A 63 kg motor hangs from one eyebolt during installation. Its top is covered by a thin terminal plate that must carry none of that load. This piece links the eyebolt to the casing. Heights are from the casing's flat top.

- Casing: aluminium, 13 mm thick here, with the stator directly beneath, which must not be touched
- Terminal plate: from 15 to 18, with a 32 mm hole centred on this piece
- Eyebolt DIN 580 M10: 17 mm of thread and a 25 mm collar that must seat fully, clear of the plate
- Pull: 1250 N upward, which is twice the weight
- Fitted with a spanner before the plate goes on, to 50 N m with thread lock
- Indoors, warm, some grease
- 400 a year

The eyebolt's collar must bear on this piece and never on the plate, so the boss stands 18.5 mm tall, 0.5 above the plate. At 30 mm across it seats the whole collar and leaves 1 mm all round in the hole.

It is turned from S355 bar and blackened. An M16 x 1.5 stud, 12 mm long, screws into the casing and stops 1 mm short of the stator. A relief under the shoulder lets the boss sit flat.

The M10 thread is 19 mm deep, so it ends just inside the stud. The thinnest ring is there, between the 13.7 mm relief and the thread: 69 mm², or 18 MPa at 1250 N. Tightening loads it far more: at usual friction 50 N m pulls the stud with about 16 kN, which with the twist makes some 250 MPa, against a yield of 345 MPa. So 50 N m is the limit, though a solid M16 screw would take more. Two flats, 27 mm apart and 12 high, take the spanner.

CAD program (CadQuery, mm):

```python
"""Lifting boss. Screwed into the deck, it brings the eyebolt's seat up through the terminal plate, which carries none of the load."""

import cadquery as cq

PITCH = {3: 0.5, 4: 0.7, 5: 0.8, 6: 1.0, 10: 1.5, 12: 1.75, 16: 1.5}
TAP_RUN = 1.7  # pitches of drilled hole under a blind thread
LEAD_IN = 1.0
EDGE = 0.5
FLANGE_W = 220
AXIS_Z = FLANGE_W / 2
FIN_REACH = 108
LIFT_BOSS_D = 30
LIFT_PROUD = 0.5
LIFT_STUD_D, LIFT_STUD_L, LIFT_RELIEF_D, LIFT_RELIEF_W, LIFT_AF, LIFT_FLAT_L = 16, 12, 13.7, 2.65, 27, 12
EYE_D, EYE_THREAD = 10, 19  # for a lifting eyebolt DIN 580 M10, rated 230 kg
DECK_Z = AXIS_Z + FIN_REACH
BLOCK_T = 15
PLATE_T = 3
PLATE_Z = DECK_Z + BLOCK_T
TOP_Z = PLATE_Z + PLATE_T


def turned(outside):
    """A solid turned about z, from the (radius, z) corners of its outside, which run upward."""
    points = [(0, outside[0][1]), *outside, (0, outside[-1][1])]
    return cq.Workplane("XZ").polyline(points).close().revolve(360, (0, 0, 0), (0, 1, 0))


def drill_depth(d, thread):
    return thread + TAP_RUN * PITCH[d]


def tapped_hole(workplane, d, thread):
    """A blind thread at its major diameter, with the tap drill's run beneath it."""
    return workplane.cboreHole(d - PITCH[d], d, thread, drill_depth(d, thread))


LIFT_BOSS_H = TOP_Z + LIFT_PROUD - DECK_Z
LIFT_OUTSIDE = [(LIFT_STUD_D / 2 - LEAD_IN, -LIFT_STUD_L), (LIFT_STUD_D / 2, -LIFT_STUD_L + LEAD_IN), (LIFT_STUD_D / 2, 0), (LIFT_BOSS_D / 2, 0),
                (LIFT_BOSS_D / 2, LIFT_BOSS_H - EDGE), (LIFT_BOSS_D / 2 - EDGE, LIFT_BOSS_H)]

relief = (
    cq.Workplane("XY")
    .circle(LIFT_RELIEF_D / 2 + 2)
    .circle(LIFT_RELIEF_D / 2)
    .extrude(-LIFT_RELIEF_W)
)
flats = (
    cq.Workplane("XY")
    .pushPoints([(0, side * (LIFT_AF + LIFT_BOSS_D) / 2) for side in (-1, 1)])
    .rect(2 * LIFT_BOSS_D, LIFT_BOSS_D)
    .extrude(LIFT_FLAT_L)
)

boss = turned(LIFT_OUTSIDE).cut(relief).cut(flats)
boss = tapped_hole(boss.faces(">Z").workplane(origin=(0, 0, LIFT_BOSS_H)), EYE_D, EYE_THREAD)

result = boss
```
